A hydraulic cylinder closes one jaw of a log grapple by pushing on a 30 mm pin, and two of these pieces carry that push into the jaw's 60 mm cross tube. With the jaw shut, the pin's axis is 75.9 mm outward and 144.6 mm above the tube's. The cylinder's eye is 94 mm long and lies between the pair; outside each piece a 50 mm long bar boss sits on the same pin, and then a further ear of the jaw, whose inner face is 111 mm from the middle. The cylinder pushes up to 77 kN, nearly level, while the jaw turns through 121°. It works outdoors, and 600 pieces a year are needed.

Pin and tube are 163 mm apart, and the force acts in one plane, so a flat link does the job. It is laser-cut from 12 mm S355. With 1 mm of play at the eye and at the boss, 12 mm fits the space between them.

The outline is a 44 mm radius round the tube and 33 mm round the pin, joined by straight tangents. It is widest at the tube, where bending is greatest. The tube's hole is 60.4 mm, so the ear threads on and is welded round. The pin bores are finished in line after welding.

Half the thrust, 38.5 kN, bears on the bore at 38,500 / (30 × 12) = 107 MPa. Partly open, the push stands square to the ear. If it takes that half alone, bending beside the tube reaches 38.5 kN × 133 mm / 14.2 cm³ = 360 MPa, which is yield. It depends on the further ears taking a share, and that must be measured in test.

The model, in FreeCAD:

```python
"""Outer lever ear, drawn where it stands with the jaw shut: x runs outward from the grapple's middle and y up from the ground, so the tube's axis is at (332, 226)."""

import math
import FreeCAD as App
import Part
from FreeCAD import Vector

EAR_T = 12
FAR = (300, 318)                                                  # the jaw's pivot
LEVER, FAR_LEVER_AT = 120, 26
TUBE_D, TUBE_OFF, CUT_PLAY = 60, (32, -92), 0.4
EAR_R = 33
EAR_TUBE_R = 44
PIN_D = 30


def sin(angle):
    return math.sin(math.radians(angle))


def cos(angle):
    return math.cos(math.radians(angle))


def polar(r, angle, about=(0, 0)):
    return Vector(about[0] + r * cos(angle), about[1] + r * sin(angle), 0)


def heading(a, b):
    return math.degrees(math.atan2(b[1] - a[1], b[0] - a[0]))


def normal(a, b):
    """The angle of the outward normal of the straight that runs from circle a to circle b."""
    return heading(a, b) - math.degrees(math.acos(max(-1, min(1, (a[2] - b[2]) / math.dist(a[:2], b[:2])))))


def belt(*circles):
    """The face inside a line drawn anticlockwise round circles (x, y, r)."""
    edges, count = [], len(circles)
    angles = [normal(c, circles[(k + 1) % count]) for k, c in enumerate(circles)]
    for k, c in enumerate(circles):
        come, go, after = angles[k - 1], angles[k], circles[(k + 1) % count]
        turn = (go - come) % 360
        edges.append(Part.Arc(*(polar(c[2], come + turn * f, c) for f in (0, 0.5, 1))).toShape())
        edges.append(Part.LineSegment(polar(c[2], go, c), polar(after[2], go, after)).toShape())
    return Part.Face(Part.Wire(edges))


FAR_PIN = polar(LEVER, FAR_LEVER_AT, FAR)
FAR_TUBE = Vector(FAR[0] + TUBE_OFF[0], FAR[1] + TUBE_OFF[1], 0)

outline = belt((FAR_TUBE.x, FAR_TUBE.y, EAR_TUBE_R), (FAR_PIN.x, FAR_PIN.y, EAR_R))
plate = outline.extrude(Vector(0, 0, EAR_T))
below = Vector(0, 0, -1)
tube_hole = Part.makeCylinder((TUBE_D + CUT_PLAY) / 2, EAR_T + 2, FAR_TUBE + below)
pin_bore = Part.makeCylinder(PIN_D / 2, EAR_T + 2, FAR_PIN + below)

result = plate.cut(tube_hole).cut(pin_bore)
Part.show(result)
```
